- The shell of a powered joint in a robot arm. It holds the drive module and carries another link at its side; 150 N m at peak, IP54.
- Datum: joint axis and seam plane; 0° points to the side port.
- Module, entering from the seam: 110 mm across, seating at 53 mm; then a 94.46 mm pilot. It has twelve M4 threads on a 102 mm circle from 0°, and a 3 mm dowel there at 165°.
- Neighbour at the seam: lip seal for a 110.5 mm bore, 0.6 mm running gap.
- Side port: axis at 72 mm, end plane 66 mm out. It takes a 92.96 mm collar seated 1 mm beyond that plane, with twelve radial M4 threads at 8.5 mm, the first 15° from the cap's direction, and a 3 mm dowel in its seat on an 86.5 mm circle, 7.5° from 270° toward the seam. A 110.5 mm skirt turns round it on a seal 2.2 mm wide.
- Cap: at 138 mm, four M3 screws on a 104 mm circle at 45°.
- Heat plate: two M3 screws at 124.1 mm, 48.5 mm off axis toward 90°, 22 mm apart.
- Wires pass from port to cap.
- 6,000 a year.

The shape is a T with hollows that widen behind their openings: the port is 108 mm wide inside and its mouth only 78 mm. A steel core could not be drawn from that, so I cast it in A356 in a permanent die on a sand core. At 6,000 a year the die is worth having. Seats and bores are machined.

The 110.5 mm bore lets the module in with 0.25 mm all round. With a 116 mm outside it leaves a 2.75 mm skirt. A shelf 8 mm thick, spot-faced to 7 mm under the screw heads, stops the module at 53 mm and centres it in a 94.5 mm bore. Its screws go in from the cap end, so none shows.

Behind the shelf the wall is 3 mm, with lugs for the cap and the heat plate. The port ends in a spigot of 101 mm outside and 93 mm inside. Flats milled on it seat the radial screws, which clamp the collar, and a groove holds the seal for the next skirt. A 7 mm blend joins port and barrel.

CAD program (FreeCAD, mm):

```python
"""Large housing."""

import math
import FreeCAD as App
import Part
from FreeCAD import Vector

PITCH = {3: 0.5}
CLEAR = {4: 4.5}
HEAD = {4: 7}
DOME = {4: 7.6}
LEAD_IN, EDGE = 0.5, 0.3
DOWEL_TIGHT = 2.98
DOWEL_SLIP = 3.05
SEAM = 0.6  # running gap between a housing and the link that it turns
PORT_EASE = 0.2  # the port's radius is this much under the barrel's, so that the blend runs out
TICK_WIDTH, TICK_LENGTH = 1, 4
SEAL_SECTION, GROOVE_FROM, GROOVE_WIDTH, LAND_LENGTH = 1.45, 1.2, 2.2, 4.2  # lip seal under the seam
SEAT_FROM, SEAT_CORNER = 4.4, 3  # flat seats of the radial screws
PORT_WALL, PORT_LIP, CROTCH_RIB, SPOT_DEPTH, SPOT_PLAY = 4, 5, 36, 1, 0.8
RING_HEIGHT = 3.5
CAP_SCREWS = 4
CAP_START = 45
CAP_THREAD = 7.5
LUG_LENGTH = 12
PLATE_PILOT_LENGTH = 1.5
BOARD = 1.6
HEAT_SHEET = 2
HEAT_HOLES = [(11, 48.5), (-11, 48.5)]
HEAT_LUG = 9
HEAT_GAP = 1.5


class LARGE:
    """One size of joint. z runs along its axis from the seam to the cap, +x is its side port."""

    d, front, back, port, blend = 116, 72, 66, 66, 7
    cap_circle, cap_m, lug = 104, 3, 9
    wall, skirt, shelf_thickness = 3, 110.5, 7
    spigot, spigot_length, socket, seat_z, mouth = 101, 15.5, 93, 1, 78
    dowel_circle, dowel_at = 86.5, 7.5
    m, screws, ring_start, port_screw_z, port_seat = 4, 12, 0, 8.5, 50
    gear_z, gear_length, gear_circle = 14, 34, 102
    carrier_flange, sleeve, plate = 5, 94, 5.5
    stack, winding = 20, 5.5
    standoff, board_gap = 25, 8

    r, end = d / 2, front + back
    half_pitch = 180 / screws
    land, groove = skirt - 0.4, skirt - 2 * SEAL_SECTION
    gear_end = gear_z + gear_length
    floor = gear_end + carrier_flange
    shelf = floor + shelf_thickness
    stack_z = floor + 1 + winding
    winding_end = stack_z + stack + winding
    plate_z = winding_end + 1 + PLATE_PILOT_LENGTH
    brake_z = plate_z + plate
    reader_z = brake_z + standoff
    board_z = reader_z + BOARD + board_gap
    pilot = sleeve + 0.5
    # the port's x runs along the joint's z, and its z along the joint's x
    side_port = App.Placement(Vector(port, 0, front), App.Rotation(Vector(1, 0, 1), 180))


HERE = App.Rotation()
OUTWARD = App.Rotation(Vector(0, 1, 0), 90)
ACROSS = App.Rotation(Vector(0, 0, 1), 90)
FLIP = App.Placement(Vector(), App.Rotation(Vector(1, 0, 0), 180))


def at_z(z):
    return App.Placement(Vector(0, 0, z), HERE)


def circle_of(d, count, start, z, face=HERE):
    """Places on a bolt circle, looking along +z unless face turns them."""
    return [App.Placement(Vector(), App.Rotation(Vector(0, 0, 1), start + 360 * k / count)) * App.Placement(Vector(d / 2, 0, z), face)
            for k in range(count)]


def star_of(r, count, start, z):
    """Places round a cylinder, looking outward."""
    return circle_of(2 * r, count, start, z, OUTWARD)


def placed(shape, places):
    """A copy of the shape at each place."""
    return [shape.transformed(p.toMatrix()) for p in places]


def chamfered(profile):
    """The corners in the XZ plane of a profile of (diameter, z) or (diameter, z, chamfer)."""
    corners, out = [Vector(p[0] / 2, 0, p[1]) for p in profile], []
    for k, (corner, given) in enumerate(zip(corners, profile)):
        beside = (corners[k - 1], corners[(k + 1) % len(corners)])
        out += [corner + (b - corner).normalize() * given[2] for b in beside] if len(given) > 2 else [corner]
    return out


def annulus(inside, outside, low, high):
    return [(inside, low), (outside, low), (outside, high), (inside, high)]


def turned(profile):
    points = chamfered(profile)
    face = Part.Face(Part.makePolygon(points + [points[0]]))
    return face.revolve(Vector(0, 0, 0), Vector(0, 0, 1), 360)


def slot(length, width, height):
    """An upright slot-shaped block, with its ends' centres this length apart along x."""
    c, r = length / 2, width / 2
    outline = Part.Wire([
        Part.LineSegment(Vector(-c, -r, 0), Vector(c, -r, 0)).toShape(),
        Part.Arc(Vector(c, -r, 0), Vector(c + r, 0, 0), Vector(c, r, 0)).toShape(),
        Part.LineSegment(Vector(c, r, 0), Vector(-c, r, 0)).toShape(),
        Part.Arc(Vector(-c, r, 0), Vector(-c - r, 0, 0), Vector(-c, -r, 0)).toShape(),
    ])
    return Part.Face(outline).extrude(Vector(0, 0, height))


def barrel(r, low, high):
    """A cylinder round the joint's axis, with its seam away from the port."""
    return Part.makeCylinder(r, high - low, Vector(0, 0, low)).rotated(Vector(0, 0, 0), Vector(0, 0, 1), 180)


def branch(s, r, length):
    """A cylinder from the joint's axis out through the port."""
    return Part.makeCylinder(r, length).transformed((s.side_port * at_z(-s.port)).toMatrix())


def drill(shape, places, d, depth):
    return shape.cut(placed(Part.makeCylinder(d / 2, depth, Vector(0, 0, -depth)), places))


def tap(shape, places, m, depth):
    """A blind thread, with its core hole two pitches deeper."""
    shape = drill(shape, places, m, depth)
    return drill(shape, places, m - PITCH[m], depth + 2 * PITCH[m])


def ticks(shape, places):
    """V-shaped marks, which meet across a seam in the middle of the joint's range."""
    side = TICK_WIDTH / math.sqrt(2)
    mark = Part.makeBox(TICK_LENGTH, side, side, Vector(-TICK_LENGTH / 2, -side / 2, -side / 2))
    return shape.cut(placed(mark.rotated(Vector(0, 0, 0), Vector(1, 0, 0), 45), places))


def port_screws(s):
    return star_of(s.port_seat, s.screws, s.half_pitch, s.port_screw_z)


def port_dowel(s):
    return circle_of(s.dowel_circle, 1, 90 + s.dowel_at, s.seat_z)[0]


def module_screws(s, z):
    return circle_of(s.gear_circle, s.screws, s.ring_start, z)


def module_dowel(s):
    return circle_of(s.gear_circle, 1, 180 + s.ring_start - s.half_pitch, s.floor)[0]


HEAT_SEAT = LARGE.board_z - HEAT_GAP - HEAT_SHEET


def heat_screws(z):
    return [App.Placement(Vector(x, y, z), HERE) for x, y in HEAT_HOLES]


def cap_screws(s, z):
    return circle_of(s.cap_circle, CAP_SCREWS, CAP_START, z)


def spigot_profile(s):
    """From the root of the seal land over the tip to the socket's floor."""
    return [(s.land, 0), (s.land, LAND_LENGTH - EDGE), (s.land - 2 * EDGE, LAND_LENGTH), (s.spigot, LAND_LENGTH),
            (s.spigot, s.spigot_length, EDGE), (s.socket, s.spigot_length, LEAD_IN), (s.socket, s.seat_z)]


def screw_seats(s):
    places = circle_of(2 * (s.port_seat + SEAT_CORNER), s.screws, s.half_pitch, SEAT_FROM, ACROSS)
    return [s.side_port * p for p in places]


def machine_spigot(shape, s, place, dowel_depth=PORT_LIP + 1):
    """Socket, seal groove, radial screw holes with their flat seats, and dowel hole"""
    shape = drill(shape, [place * at_z(s.spigot_length)], s.socket, s.spigot_length - s.seat_z)
    shape = shape.cut(placed(turned(annulus(s.groove, s.skirt, GROOVE_FROM, GROOVE_FROM + GROOVE_WIDTH)), [place]))
    shape = shape.cut(placed(slot(DOME[s.m], 2 * SEAT_CORNER, s.spigot_length), screw_seats(s)))
    shape = drill(shape, [place * p for p in port_screws(s)], CLEAR[s.m], s.port_seat - s.socket / 2 + 1)
    return drill(shape, [place * port_dowel(s)], DOWEL_TIGHT, dowel_depth)


def spigot(s):
    return turned([*spigot_profile(s), (s.mouth, s.seat_z), (s.mouth, s.seat_z - 2), (s.land, s.seat_z - 2)])


def housing_outside(s):
    tee = barrel(s.r, SEAM, s.end).fuse(branch(s, s.r - PORT_EASE, s.port)).removeSplitter()
    crotch = [e for e in tee.Edges if not isinstance(e.Curve, (Part.Line, Part.Circle))]
    return tee.makeFillet(s.blend, crotch)


def heat_lugs():
    """On the barrel's wall, to each side of a module screw"""
    places = [App.Placement(Vector(x, y + HEAT_LUG / 2, HEAT_SEAT - LUG_LENGTH), ACROSS) for x, y in HEAT_HOLES]
    return placed(slot(HEAT_LUG, HEAT_LUG, LUG_LENGTH), places)


def housing_room(s):
    """What the sand core leaves: the barrel behind the shelf, and the port"""
    back = s.shelf + SPOT_DEPTH
    room = branch(s, s.r - PORT_WALL, s.port + s.seat_z - PORT_LIP)
    room = room.cut(Part.makeBox(2 * s.d, CROTCH_RIB, back, Vector(-s.d, -CROTCH_RIB / 2, 0)))
    room = room.fuse(branch(s, s.mouth / 2, s.port + s.spigot_length)).removeSplitter()
    room = room.cut(barrel(s.r, 0, back))
    room = room.fuse(barrel(s.r - s.wall, back, s.end + RING_HEIGHT + SPOT_DEPTH)).removeSplitter()
    cap_lugs = circle_of(s.cap_circle + s.lug, CAP_SCREWS, CAP_START, s.end - LUG_LENGTH)
    room = room.cut(placed(slot(s.lug, s.lug, 2 * LUG_LENGTH), cap_lugs))
    return room.cut(heat_lugs())


def housing_bore(s):
    """From the skirt's lead-in to the back of the shelf that the module is screwed to"""
    return [(s.skirt + 2 * LEAD_IN, SEAM), (s.skirt, SEAM + 2 * LEAD_IN), (s.skirt, s.floor), (s.pilot, s.floor, EDGE), (s.pilot, s.shelf + SPOT_DEPTH)]


def housing_ticks(s):
    return star_of(s.r, 1, 90, SEAM + TICK_LENGTH / 2) + [s.side_port * p for p in star_of(s.r - PORT_EASE, 1, 90, -TICK_LENGTH / 2)]


s = LARGE

shell = housing_outside(s)
shell = shell.fuse(spigot(s).transformed(s.side_port.toMatrix())).removeSplitter()
shell = shell.cut(housing_room(s))
shell = shell.cut(turned([(0, SEAM), *housing_bore(s), (0, s.shelf + SPOT_DEPTH)]))
shell = machine_spigot(shell, s, s.side_port)
shell = drill(shell, module_screws(s, s.shelf), CLEAR[s.m], s.shelf_thickness)
shell = drill(shell, module_screws(s, s.shelf + SPOT_DEPTH), HEAD[s.m] + SPOT_PLAY, SPOT_DEPTH)
shell = drill(shell, [module_dowel(s) * FLIP], DOWEL_SLIP, s.shelf_thickness + SPOT_DEPTH)
shell = tap(shell, cap_screws(s, s.end), s.cap_m, CAP_THREAD)
shell = tap(shell, heat_screws(HEAT_SEAT), 3, CAP_THREAD)
shell = ticks(shell, housing_ticks(s))

result = shell.removeSplitter()
Part.show(result)
```
